This is the outer half of a toy robot's left thigh, which swings ±10° about the hip. The datum is the hip axis at the seam with the inner half.

- Hip shaft: 6 mm steel with 0.6 mm chamfers, ending 10 mm outside the seam.
- A parallel 6 mm shaft, fixed to the body 16 mm ahead and 10 mm below, ends level with it and must not slide out. A link hangs from it, reaching 7 mm past the seam, and is fitted blind.
- Knee: a boot trunnion of about 8.45 mm, 42 mm below. The boot's cheek, a disc about 29 mm across, starts 16.4 mm from the seam. This side carries 280 N.
- Inner half: 2.6 mm screws at 12 ahead/7.3 up and 9 behind/16 down.
- A screw 7.4 mm ahead of the hip is driven from outside, then hidden by a 23 × 29 mm pad.
- Knee panel: 20 mm wide and 28.5 mm high, flanged, glued into the front of this half across the seam, its foot 39.5 mm below the hip.
- Two 1 mm motor wires run down behind the link into the boot.
- Drops from 850 mm; 100,000 a year.

At this volume a moulded ABS shell with 1.5 mm walls suits, with its posts, ribs and bores drawn along the pull.

The hip shaft enters a post 8.6 mm across that starts 3 mm from the seam, and its bore narrows to 5.3 mm at 10.3 mm from the seam. The shaft's chamfer meets that step when its end is 0.2 mm past it, so the shaft stops at 10.5 mm. Ribs above and below brace the post. A curved rib faces the second shaft's end at 10.3 mm, so the shaft has 0.3 mm of end play through the whole swing. Another curved rib, reaching to 1 mm from the seam, steers the link's eye onto its shaft, since nobody can see it then.

The knee bore is 8.6 mm across and 3 mm long, so 280 N gives 280 / (8.6 × 3) = 11 MPa. Its face lies 16 mm from the seam, 0.4 mm clear of the boot.

The two screws cut their threads in 2.1 mm holes, so no heads show outside. A 5.4 mm hole lets the driver through, in a recess that the pad covers.

The model, in CadQuery:

```python
"""Left thigh outer. x runs backward, y up, and z outward from the seam; the hip axis is at x = 5, y = 153."""

import math
import cadquery as cq


def span(u0, u1, h0, h1):
    return [(u0, h0), (u1, h0), (u1, h1), (u0, h1)]


def both(half):
    """A symmetric outline from its right half."""
    return [*half, *((-q[0], q[1]) for q in half[::-1] if q[0])]


def polar(centre, radius, angle):
    return (centre[0] + radius * math.cos(math.radians(angle)), centre[1] + radius * math.sin(math.radians(angle)))


WALL = 1.5
DRAFT = math.tan(math.radians(1.2))  # of the ends of a body
LEAN = math.tan(math.radians(3))  # of the flats beside a seam
FAR = 50  # past every wall
PILOT, PILOT_DEPTH, PIN_DRAFT = 2.1, 20, math.tan(math.radians(0.6))
BOSS, WELL, SPIGOT = 5.4, 5.4, 1.2
THIGH_X = 38
KNEE_X = 40
HIP, KNEE, STRIDE = (5, 153), (5, 111), 10
LINK_OFFSET = (-16, -10)  # the upper body's weight lies midway between link and hip, and takes up the play of both
LINK_EYES = (8, 8.6)
SHAFT = 6
SHAFT_LENGTH = 96
SHAFT_BOSS = 8.6
END_PLAY = 0.3
CHEEK, KNEE_DISC = 14, 29
KNEE_BORE = 8.6  # 0.15 over the boot's trunnions where they bear
THIGH = [(102.5, -1, 11, (13, 17), ((10, 14), 3), ((10, 14), 3)), (108, -9, 15, (13.5, 17.5), ((10, 14), 4), ((10, 14), 4)), (112, -19.5, 18, (14.5, 18), ((10.5, 14), 4), ((10, 13), 5)),
         (126, -19.5, 23, (17, 18), ((11.5, 12.5), 6), ((11, 11), 7)), (143, -19.5, 22.5, (19.2, 17), ((13, 10), 7), ((13, 9), 8)),
         (149, -19.3, 21.4, (19.2, 16), ((13.3, 9.5), 7), ((13.3, 8.4), 7.7)), (162, -14.5, 19, (19.2, 14), ((14, 7), 7), ((14, 7), 7)), (166, -7, 15, (16, 10), ((12, 5), 4), ((12, 5), 4))]
THIGH_FORM = dict(edge=3, full=0.35, step=2.6)
THIGH_SCREWS = [(-7, 160.3), (14, 137)]
KNEE_PANEL = both([(10, 0), (8.8, 8), (8.4, 26.5), (6.5, 28.5)])
KNEE_PANEL_AT = cq.Plane(origin=(-17, 113.5, 0.5), xDir=(0, 0, 1), normal=(-1, 0, 0))
THIGH_PAD = both([(11.5, 0), (11.5, 10), (8, 29)])
THIGH_PAD_AT = cq.Plane(origin=(-1, 132.5, 16.9), xDir=(1, 0, 0), normal=(0, 0.145, 1))
HUB_CIRCLE = 7.4
HUB_SCREW = polar(HIP, HUB_CIRCLE, 180)


def outline(u0, u1, deep, flat0, bevel0, flat1, bevel1):
    """Corners of half a section: from the seam at u0 up a flat, along a bevel, over the crown and down to the seam at u1."""
    return [(u0, 0), (u0 + LEAN * flat0, flat0), (u0 + bevel0, deep), (u1 - bevel1, deep), (u1 - LEAN * flat1, flat1), (u1, 0)]


def inset(cage, wall):
    """The cage of rows (z, corners) moved inward by a wall."""
    moved = []
    for i, (z, corners) in enumerate(cage):
        sides = []
        for j, (a, b) in enumerate(zip(corners, corners[1:])):
            n = cq.Vector(a[1] - b[1], b[0] - a[0]).normalized()
            reach = lambda c: n.dot(cq.Vector(*c[j]) + cq.Vector(*c[j + 1])) / 2
            slopes = [(reach(cage[k][1]) - reach(corners)) / (cage[k][0] - z) for k in (i - 1, i + 1) if 0 <= k < len(cage)]
            sides.append((n, reach(corners), slopes))
        tilts = [sum(slopes) / sum(math.hypot(1, s) for s in slopes) for _, _, slopes in sides]
        rise = wall if i == 0 else -wall if i == len(cage) - 1 else wall * (max(tilts) + min(tilts)) * 0.7
        lines = [(n, h + min(s * rise - wall * math.hypot(1, s) for s in slopes)) for n, h, slopes in sides]
        lines = [(cq.Vector(0, 1), 0), *lines, (cq.Vector(0, 1), 0)]
        moved.append((z + rise, [((h * m.y - g * n.y) / n.cross(m).z, (g * n.x - h * m.x) / n.cross(m).z) for (n, h), (m, g) in zip(lines, lines[1:])]))
    return moved


def poles(corners, edge, full):
    """Control points of a section: corners rounded over edge, bevels swelled by full (1: elliptic)."""
    c = [cq.Vector(*p) for p in corners]
    near = lambda a, b: a + (b - a) * min(edge / (b - a).Length, 0.36)

    def bevel(flat, top):
        knee = cq.Vector(flat.x + (top.x - flat.x) * 0.06, top.y - (top.y - flat.y) * 0.06)
        return [near(a, b) * (1 - full) + (a + (knee - a) * 0.5) * full for a, b in ((flat, top), (top, flat))]

    return [c[0], near(c[1], c[0]), c[1], *bevel(c[1], c[2]), c[2], near(c[2], c[3]), (c[2] + c[3]) * 0.5, near(c[3], c[2]),
            c[3], *bevel(c[4], c[3])[::-1], c[4], near(c[4], c[5]), c[5]]


def bspline(p):
    """The uniform cubic B-spline with the control points p, drawn through its knots."""
    knots = [p[0], (p[1] * 3 + p[2] * 7 + p[3] * 2) * (1 / 12),
             *((a + b * 4 + c) * (1 / 6) for a, b, c in zip(p[2:], p[3:], p[4:-2])),
             (p[-4] * 2 + p[-3] * 7 + p[-2] * 3) * (1 / 12), p[-1]]
    tangents = [(p[1] - p[0]) * 3, (p[-1] - p[-2]) * 3]
    return cq.Edge.makeSpline(knots, tangents=tangents, parameters=[float(k) for k in range(len(knots))], scale=False)


def lofted(rows, wall=0, edge=2.5, full=0, step=2.6):
    """Half a body on one side of its seam, through rows (height, u0, u1, deep, flat0, bevel0, flat1, bevel1).
    With a wall: the room inside it. The rows are evened to steps and blended, and both ends lean in by the draft."""
    cage = [(z, outline(*sizes)) for z, *sizes in rows]
    if wall:
        cage = inset(cage, wall)
    nets = [[cq.Vector(p.x, p.y, z) for p in poles(corners, max(edge - wall / 2, 1), full)] for z, corners in cage]
    run = [0]
    for a, b in zip(rows, rows[1:]):
        run.append(run[-1] + math.hypot(b[0] - a[0], max(abs(b[1] - a[1]), abs(b[2] - a[2]))))
    count, even = max(round(run[-1] / step), 4), []
    for k in range(count + 1):
        at = run[-1] * k / count
        i = min(sum(r <= at for r in run), len(rows) - 1)
        t = (at - run[i - 1]) / (run[i] - run[i - 1])
        even.append([a + (b - a) * t for a, b in zip(nets[i - 1], nets[i])])
    even = [even[0], *([(a + b * 4 + c) * (1 / 6) for a, b, c in zip(*three)] for three in zip(even, even[1:], even[2:])), even[-1]]
    sections, low, high = [], even[0][0].z, even[-1][0].z
    for net in even:
        tilt = DRAFT * (1 - 2 * (net[0].z - low) / (high - low))
        points = [cq.Vector(p.x, p.z + tilt * p.y, p.y) for p in net]
        sections.append(cq.Wire.assembleEdges([bspline(points), cq.Edge.makeLine(points[-1], points[0])]))
    return cq.Workplane(obj=cq.Solid.makeLoft(sections))


def flanking(rows, wall=0, **form):
    """The outer half of the left leg. Rows: height, y0, y1, half width or (inner, outer), front (flat, bevel), back."""
    outer = lambda size: size[1] if isinstance(size, tuple) else size
    laid = [(z, y0, y1, *map(outer, (wide, *front, *back))) for z, y0, y1, wide, front, back in rows]
    return lofted(laid, wall, **form)


def turned(points, at=(0, 0)):
    """A profile of (radius, height) turned about the plane's normal."""
    solid = cq.Workplane("XZ").polyline(points).close().revolve(360, (0, 0), (0, 1))
    return solid.rotate((0, 0, 0), (0, 0, 1), 53).translate((*at, 0))


def rod(at, d, v0, v1, lean=0):
    """A round feature from v0 to v1, d across at v0; its side leans out by so many degrees."""
    return turned([(0, v0), (d / 2, v0), (d / 2 + (v1 - v0) * math.tan(math.radians(lean)), v1), (0, v1)], at)


def grown(points, by):
    """A polygon with its sides moved out."""
    p = [cq.Vector(*q) for q in points]
    turn = math.copysign(1, sum(a.cross(b).z for a, b in zip(p, p[1:] + p[:1])))
    out = [cq.Vector((b - a).y, -(b - a).x).normalized() * turn for a, b in zip(p, p[1:] + p[:1])]
    return [(c + (m + n) * (by / (1 + m.dot(n)))).toTuple()[:2] for c, m, n in zip(p, out[-1:] + out, out)]


def prism(points, v0, v1, lean=0, r=0, plane="XY"):
    """A polygon drawn from v0 to v1 along the plane's normal; its corners are rounded by r, or its sides lean out by so many degrees."""
    base = cq.Workplane(plane).workplane(offset=v0)
    if r:
        return base.placeSketch(cq.Sketch().polygon([*points, points[0]]).vertices().fillet(r)).extrude(v1 - v0)
    last = grown(points, (v1 - v0) * math.tan(math.radians(lean)))
    return base.polyline(points).close().workplane(offset=v1 - v0).polyline(last).close().loft(ruled=True)


def stroke(line, width):
    """The outline of a line of that width."""
    p = [cq.Vector(*q) for q in line]
    out = [cq.Vector((b - a).y, -(b - a).x).normalized() for a, b in zip(p, p[1:])]
    shift = [(m + n) * (width / 2 / (1 + m.dot(n))) for m, n in zip(out[:1] + out, out + out[-1:])]
    return [(c + s).toTuple()[:2] for c, s in zip(p, shift)] + [(c - s).toTuple()[:2] for c, s in zip(p, shift)][::-1]


def pilot_boss(at):
    """A boss from the wall to the seam, with a tapered hole that the screw cuts its thread in."""
    return turned([(PILOT / 2, 0), (BOSS / 2, 0), (BOSS / 2 + 0.6, FAR), (0, FAR), (0, PILOT_DEPTH), (PILOT / 2 - PIN_DRAFT * PILOT_DEPTH, PILOT_DEPTH)], at)


def spigot(at):
    return turned([(PILOT / 2, 0), (BOSS / 2, 0), (BOSS / 2, 0.3 - SPIGOT), (BOSS / 2 - 0.3, -SPIGOT), (PILOT / 2 + 0.15, -SPIGOT)], at)


def socket(at, start, pin, d, depth, cored_to, lead=0.15):
    """A post from the wall to start, with a seat of that depth for a pin or peg, and a narrower hole on to cored_to."""
    mouth, foot = pin / 2 + 0.02 + PIN_DRAFT * depth, pin / 2 + 0.02
    rest = [(0, cored_to), (foot - 0.4 - PIN_DRAFT * (cored_to - start - depth), cored_to), (foot - 0.4, start + depth)]
    return turned([(mouth + lead, start), (d / 2, start), (d / 2 + 0.6, FAR), (0, FAR), *rest, (foot, start + depth), (mouth, start + 2 * lead)], at)


def rib(u0, u1, h0, h1, start=0):
    return prism(span(u0, u1, h0, h1), start, FAR, 0.6)


cheek = CHEEK + KNEE_X - THIGH_X
rim = KNEE_DISC / 2 + 0.7
reach, middle = math.hypot(*LINK_OFFSET), math.degrees(math.atan2(*LINK_OFFSET[::-1]))
swing = STRIDE + math.degrees(math.asin(SHAFT / 2 / reach))
guide, shaft_end = reach - LINK_EYES[1] / 2 - 1, SHAFT_LENGTH / 2 + END_PLAY - THIGH_X


def along(r, *angles):
    return [polar(HIP, r, middle + a) for a in angles]


skin = (
    flanking(THIGH, **THIGH_FORM)
    # room for the boot's knee disc
    .cut(rod(KNEE, 2 * rim, cheek, FAR, 2))
    .cut(prism(span(-17, 25, 98, KNEE[1] - 1), cheek, FAR, 2))
    .cut(prism(grown(THIGH_PAD, 0.45), 0, 8, r=2.5, plane=THIGH_PAD_AT))
)

core = (
    flanking(THIGH, WALL, **THIGH_FORM)
    .cut(rod(KNEE, 2 * (rim + WALL), cheek - WALL, FAR, 2))
    .cut(prism(span(-25, 25, 98, KNEE[1] + 0.7), cheek - WALL, FAR, 2))
    # mouth for the link and the wires
    .union(prism([(-15, 115), (-15, 104), (-4, 98), (1, 98), (1, 115)], 0, cheek - WALL - 2.8, -2))
    .union(prism(grown(both([(KNEE_PANEL[0][0], -6), *KNEE_PANEL[:4]]), 0.1), -3.5, 8, r=1, plane=KNEE_PANEL_AT))
    .union(prism(grown(KNEE_PANEL, 1.1), -3, 0.05, r=1, plane=KNEE_PANEL_AT))
    .cut(rod(KNEE, 16.4, cheek - 3, FAR, 1))
    .union(rod(KNEE, KNEE_BORE, 0, FAR))  # runs on the boot's trunnion
    .cut(prism(grown(THIGH_PAD, 1.6), -1.4, 8, r=3, plane=THIGH_PAD_AT))
)
for spot in THIGH_SCREWS:
    core = core.cut(pilot_boss(spot))
core = core.cut(socket(HIP, 3, SHAFT + 0.02, SHAFT_BOSS, shaft_end - 3, 20, lead=0.5))
for h0, h1 in ((3.8, 9), (-9, -3.8)):
    core = core.cut(rib(HIP[0] - 0.55, HIP[0] + 0.55, HIP[1] + h0, HIP[1] + h1, 4.5))
core = (
    core
    # keeps the link shaft in, with 16 mm of it in each eye
    .cut(prism(stroke(along(reach, -swing + 4, 0, swing - 4), 1.1), shaft_end, FAR / 2, 0.6))
    # guides the link's eye onto its shaft
    .cut(prism(stroke([*along(guide, -STRIDE, 0, STRIDE, swing + 6.5), *along(reach, swing + 8)], 1.1), 1, FAR / 2, 0.6))
    # for the hub's screw and its driver, under the pad
    .union(rod(HUB_SCREW, WELL, 0, FAR))
)

# A moulding: its outer body, less what the core forms, with what stands past the seam.
result = skin.cut(core)
for spot in THIGH_SCREWS:
    result = result.union(spigot(spot))
```
